Backplate of a therapy machine's drive head. Datum: output shaft; x right, y up, seen from the front.
- Cover rim, corners (radius): (−120, 69) 30; (−120, −202) 14; (42, −202) 14; (42, −122) 60; (50.5, −92) 60; (50.5, 69) 25. M4 posts: (−88, 50), (−97, −104), (10, −110).
- Front: gear case, x −69 to 44, y ±54, M6 from behind at (−57, ±44), (0, ±47). Sensor, M3: (0, ±11). Motor bracket, M5: (−77, −117), (−23, −117).
- Back: tilt block, M6 threads at x 28.8, y −80, −55, −5, 20. The stand's tilt stops strike the plate from x 43 to its edge, at y −70 and 10.
- Circuit board 42 × 120 at (−92, −28) leaves backward; its lid has M4 screws at 30 × 138.
- Socket box 72 × 51 at (−44, −227.5): 2.9 mm tapping screws at ±30, ±19.5; M12 × 1.5 gland centred, screwed into the plate from behind without a nut.
- Knob bushes, 10 mm: (12, −138), (12, −170).
- Load: 40 N m about the shaft; 38 N m about the tilt's axis, which lies along x, from the weight of head, arm and limb. 200 yearly.

So many things bolt to both faces that a flat plate is the natural form. I cut it by laser from 6.35 mm aluminium 6061. That is thick enough to tap M4, M5 and the gland's M12 × 1.5 straight through, so cover posts, board lid, motor bracket and gland need no nuts.

The outline follows the cover's rim, with a tongue below that backs the socket box. The board's window is 45 × 123 mm, 1.5 mm clear all round, and its edge falls just beside the gear case.

The tilt block's upper screws lie underneath the gear case, so all four are countersunk from the front. The countersink takes 3.4 mm and leaves 2.9 mm of straight hole. The case's nearest screws stand 29 mm beside the block's, so the plate itself carries the load across. The 40 N m act in its plane and hardly bend it; the 38 N m do. Tipping the case about its lower edge, they pull with 38 / 0.101 = 376 N at its upper screws. If the one at (0, 47) took all of that, 39 mm from the block's top screw, a strip 40 mm wide would bear 14.7 N m, or 55 N/mm²; 6061-T6 yields at 240.

Small holes are drilled, tapped and countersunk in a jig after cutting.

The part in CadQuery (millimetres):

```python
"""Chassis."""

import cadquery as cq

CLEAR = {2: 2.4, 3: 3.4, 4: 4.5, 5: 5.5, 6: 6.6, 8: 9.0, 10: 11.0}
SINK = 2.24  # ISO 10642 head over thread diameter
SLEEVE_W = 73.025
TILT_Z = 1000
TILT_PLATE_T = 9.53
TILT_WASHER_T = 1.5
TILT_BLOCK_T = 25.4
TILT_SCREWS = (-50, -25, 25, 50)
TILT_PLATE_X = -SLEEVE_W / 2 - TILT_PLATE_T
TILT_BLOCK_X = TILT_PLATE_X - TILT_WASHER_T
AXIS_X = -89
AXIS_Z = 1030
CHASSIS_T = 6.35
HEAD_OUTLINE = [(-120, 69, 30), (-120, -202, 14), (42, -202, 14), (42, -122, 60), (50.5, -92, 60), (50.5, 69, 25)]  # x, y, corner radius
COVER_POSTS = [(-88, 50), (-97, -104), (10, -110)]
BOX_X = -44
BOX_W = 72
BOX_H = 51
BOX_EDGE = 4
BOX_SCREW_INSET = 6
KNOBS = [(12, -138), (12, -170)]
HEAD_BOTTOM = HEAD_OUTLINE[1][1]
BOX_Y = HEAD_BOTTOM - BOX_H / 2
BOX_SCREWS = [(i * (BOX_W / 2 - BOX_SCREW_INSET), j * (BOX_H / 2 - BOX_SCREW_INSET)) for i in (-1, 1) for j in (-1, 1)]
BLOCK_SCREWS = [(TILT_BLOCK_X - TILT_BLOCK_T / 2 - AXIS_X, TILT_Z - AXIS_Z + s) for s in TILT_SCREWS]
CENTRES = 50
SENSOR_SCREWS = [(0, 11), (0, -11)]
CASE_SCREWS = [(-57, 44), (-57, -44), (0, 47), (0, -47)]
MOTOR_Y = -94
BRACKET_SCREW = (27, 23)
BOARD_AT = (-92, -28)
BOARD_W = 42
BOARD_L = 120
HATCH_PITCH = (30, 138)
WINDOW_PLAY = 1.5
BRACKET_SCREWS = [(-CENTRES + i * BRACKET_SCREW[0], MOTOR_Y - BRACKET_SCREW[1]) for i in (-1, 1)]


def sunk(locations, size):
    """A clearance hole with a 90 degree countersink, down from the present locations."""
    return locations.cskHole(CLEAR[size], SINK * size, 90)


HATCH_HOLES = [(i * HATCH_PITCH[0] / 2, j * HATCH_PITCH[1] / 2) for i in (-1, 1) for j in (-1, 1)]
CHASSIS_THREADS = {4: COVER_POSTS + [(BOARD_AT[0] + x, BOARD_AT[1] + y) for x, y in HATCH_HOLES], 5: BRACKET_SCREWS}
CHASSIS_M3 = [(BOX_X + x, BOX_Y + y) for x, y in BOX_SCREWS] + SENSOR_SCREWS
GLAND_AT = (BOX_X, BOX_Y)


def rounded_plate(centre, width, length, radius):
    return cq.Workplane("XY").center(*centre).rect(width, length).extrude(-CHASSIS_T).edges("|Z").fillet(radius)


chassis = cq.Workplane("XY").polyline([(x, y) for x, y, _ in HEAD_OUTLINE]).close().extrude(-CHASSIS_T)
for x, y, radius in HEAD_OUTLINE:
    chassis = chassis.edges(cq.selectors.NearestToPointSelector((x, y, -CHASSIS_T / 2))).fillet(radius)

chassis = chassis.union(rounded_plate((BOX_X, BOX_Y + BOX_EDGE), BOX_W, BOX_H + 2 * BOX_EDGE, BOX_EDGE))
chassis = chassis.cut(rounded_plate(BOARD_AT, BOARD_W + 2 * WINDOW_PLAY, BOARD_L + 2 * WINDOW_PLAY, WINDOW_PLAY))

chassis = sunk(chassis.faces(">Z").workplane(origin=(0, 0, 0)).pushPoints(BLOCK_SCREWS), 6)
holes = [(CLEAR[6], CASE_SCREWS), (CLEAR[3], CHASSIS_M3), (10.2, KNOBS), (12, [GLAND_AT])]
for d, places in holes + list(CHASSIS_THREADS.items()):
    chassis = chassis.faces(">Z").workplane(origin=(0, 0, 0)).pushPoints(places).hole(d)

result = chassis
```
